This lid closes the top of a rocking wheel beam on an outdoor robot, 100 a year. Taking the beam's middle as datum, it lies between side plates 200 mm apart, flush with their top edges, and rests at each end on a half-round wall of 104 mm outside radius about a steering pin 875 mm from the middle; it carries two rubber buffers with M10 threads 110 mm either side of the middle, backed by cross ribs at 130 mm, and four strut feet, each with an M10 screw 690 mm along and 40 mm across, which each push with up to 3.1 kN into a thick pad below. Five cables in a 50 mm grommet enter 240 mm from the middle on one side, and at each steering pin a hand must get in to fit a 96 mm cap and lay cables, under a cover held by three M6 screws: two 95 mm inward and 86 mm to each side, one 88 mm outward.

The pads and ribs below take the forces of struts and buffers, so this sheet only closes the box and is clamped under the feet. 2 mm S355 is enough, laser cut flat and welded to the sides.

It is 200 mm wide between the side plates. Past the steering pins it widens to a 108 mm radius, which leaves a 4 mm lip over the end walls for the weld.

Each hand hole is round about the pin with a 75 mm radius and runs 112 mm back toward the middle. That makes it 150 × 187 mm, enough for a hand with the cap, and leaves 25 mm of sheet along each side. The cover's three threads sit in this rim as rivet nuts in 9 mm holes, since 2 mm is too thin to tap. The buffers get M10 rivet nuts in 13 mm holes for the same reason. The strut screws pass through 11 mm clearance holes into the pad.

The part in OpenSCAD (millimetres):

```openscad
// Bogie top.

$fn = 192;

RIVET_NUTS = [[6, 9], [8, 11], [10, 13]];  // thread, hole
RIVET_NUT_D = lookup(10, RIVET_NUTS);
BUFFER_Y = 110;
HALF_BASE = 875;
BOGIE_W = 200;
SIDE_T = 4;
TOP_T = 2;
TOP_LIP = 4;  // over the round ends
BOGIE_CABLE_Y = 240;
KING_HATCH_R = 75;
KING_HATCH_BACK = 112;
KING_SCREWS = [[-86, -95], [86, -95], [0, 88]];
STRUT_LOW_X = 40;
STRUT_LOW_Y = 690;
CLEARANCE = [[3, 3.4], [4, 4.5], [5, 5.5], [6, 6.6], [8, 9], [10, 11], [12, 13.5], [16, 17.5]];
BOTH = [1, -1];

// The corners of a rectangle.
function grid(width, height, x = 0, y = 0) =
    [for (a = BOTH, b = BOTH) [x + a * width / 2, y + b * height / 2]];

module holes(d, points) {
    for (p = points)
        translate(p) circle(d = d);
}

module bogie_ends() {
    for (turn = [0, 180])
        rotate(turn) translate([0, HALF_BASE]) children();
}

// A sketch that is round about a king pin, and runs back toward the bogie's middle.
module round_end(r, back, corner = 12) {
    hull() {
        circle(r);
        for (side = BOTH)
            translate([side * (r - corner), corner - back]) circle(corner);
    }
}

module plan() {
    difference() {
        hull()
            bogie_ends() circle(BOGIE_W / 2 + SIDE_T + TOP_LIP);
        for (side = BOTH)
            translate([side * BOGIE_W, 0])
                square([BOGIE_W, 2 * HALF_BASE], center = true);
        bogie_ends() round_end(KING_HATCH_R, KING_HATCH_BACK);
    }
}

linear_extrude(TOP_T)
    difference() {
        plan();
        holes(RIVET_NUT_D, [for (side = BOTH) [0, side * BUFFER_Y]]);
        holes(50, [[0, BOGIE_CABLE_Y]]);
        holes(lookup(10, CLEARANCE), grid(2 * STRUT_LOW_X, 2 * STRUT_LOW_Y));
        bogie_ends() holes(lookup(6, RIVET_NUTS), KING_SCREWS);
    }
```
